The right-hand field of a robot's deck covers the electrics and the base's side, catches glue, and must draw out while the slides stay in place; 150 a year. From the machine's centre line, front edge and the top of the slide's flange, that flange has M3 threads 199 mm out, at 26, 256 and 480 back; a post level with it stands at 300, 668 back. The base side's outer face, 310 out, has M3 threads 12.5 down at 32, 306 and 580 back, and 86.5 down at 32; the side is to be hidden to 98.5 down. A column stands outside that face from 590 to 690 back, a roof over the slide ends 185 out, and the moving saddle passes 3.5 above the flange. The front panel ends at the front edge and the rear panel begins 690 back; both stand 1.5 above the flange. With its corner cap off, the front panel reaches 290 out. The electrics carry mains, so the piece must be earthed if it is metal; the base side is bare aluminium and earthed.

The saddle's 3.5 mm decides the thickness. Steel sheet of 1.5 mm leaves 2 mm above it, enough to lift the piece over the front panel's 1.5 mm and draw it out underneath, toward the front. The corner cap comes off first, so that the skirt passes outside the panel.

One bend turns the top down over the base side as a skirt, so top and side are one piece with no seam for glue at the edge. The inside radius is 5 mm.

The column is in the skirt's way, so the skirt stops 0.5 mm in front of it. The flat top runs on to 689.5 mm, 0.5 mm inside the column's face. A 2 mm relief, cut past the start of the bend, lets the skirt fold without tearing the part that stays flat.

The panels stand 690 mm apart. A piece of that length would fill the whole space, and its coat, about 0.1 mm on each edge, would leave it no room to drop in. Its front and rear edges are therefore each cut back by 0.5 mm. That makes it 689 mm long, and leaves about 0.4 mm at each end once it is coated.

The inner edge lies 182 mm out, 3 mm under the roof, so drips land on the deck. The blank is laser cut, folded and then powder coated. Inside, it is masked round the skirt's four holes, where the screws press bare steel onto the base side and so earth the piece. The skirt's holes are 3.8 mm, wider than the 3.4 mm on top, to take up the bend's tolerance.

The model, in CadQuery:

```python
"""Deck right. Outer field of the deck, folded down over the base side as far back as the column.
z = 0 is the sheet's top face, 1.5 above the slide's flange; the heights in the constants count from the bench, 120 below that face."""

import cadquery as cq

CLEARANCE = {3: 3.4, 4: 4.5, 5: 5.5, 6: 6.6, 8: 9.0}
SHEET = 1.5
FOOT_H = 20
DECK_Z, DECK_R, BASE_L, FRAME_HALF = 120, 5, 690, 310
SIDE_T = 20  # base sides are flat bar under the deck's skirts
SIDE_X = FRAME_HALF - SIDE_T / 2
SKIRT_SCREWS = [(32, 106), (306, 106), (580, 106), (32, 32)]  # y, z
DECK_SCREW_Y, DECK_SCREW_V, DECK_OPENING = (26, 256, 480), 74, 57
DECK_POST = (SIDE_X, 668)  # carries the deck's corner beside the column
Y_AXIS_X = 125
COLUMN_Y = 640
COLUMN_D = 100

inner, outer, column = Y_AXIS_X + DECK_OPENING, FRAME_HALF + SHEET, COLUMN_Y - COLUMN_D / 2 - 0.5
relief = FRAME_HALF - DECK_R - 2
front, back = 0.5, BASE_L - 0.5  # clear of the panels, so that the coated sheet drops in between them
bend_x, bend_z = FRAME_HALF - DECK_R, -SHEET - DECK_R

folded = (
    cq.Workplane("XZ", origin=(0, front, 0))
    .moveTo(outer, FOOT_H - DECK_Z)
    .lineTo(outer, bend_z)
    .tangentArcPoint((bend_x, 0), relative=False)
    .lineTo(inner, 0)
    .lineTo(inner, -SHEET)
    .lineTo(bend_x, -SHEET)
    .tangentArcPoint((FRAME_HALF, bend_z), relative=False)
    .lineTo(FRAME_HALF, FOOT_H - DECK_Z)
    .close()
    .extrude(-(column - front))
)

beside_column = (
    cq.Workplane("XY")
    .polyline([
        (inner, column),
        (relief, column),
        (relief, column + 2),
        (FRAME_HALF - 0.5, column + 2),
        (FRAME_HALF - 0.5, back),
        (inner, back),
    ])
    .close()
    .extrude(-SHEET)
)

deck = (
    folded.union(beside_column)
    .copyWorkplane(cq.Workplane("XY"))
    .pushPoints([(Y_AXIS_X + DECK_SCREW_V, y) for y in DECK_SCREW_Y] + [DECK_POST])
    .hole(CLEARANCE[3], SHEET)
    .copyWorkplane(cq.Workplane("YZ", origin=(outer, 0, 0)))
    .pushPoints([(y, z - DECK_Z) for y, z in SKIRT_SCREWS])
    .hole(3.8, SHEET)
)

result = deck
```
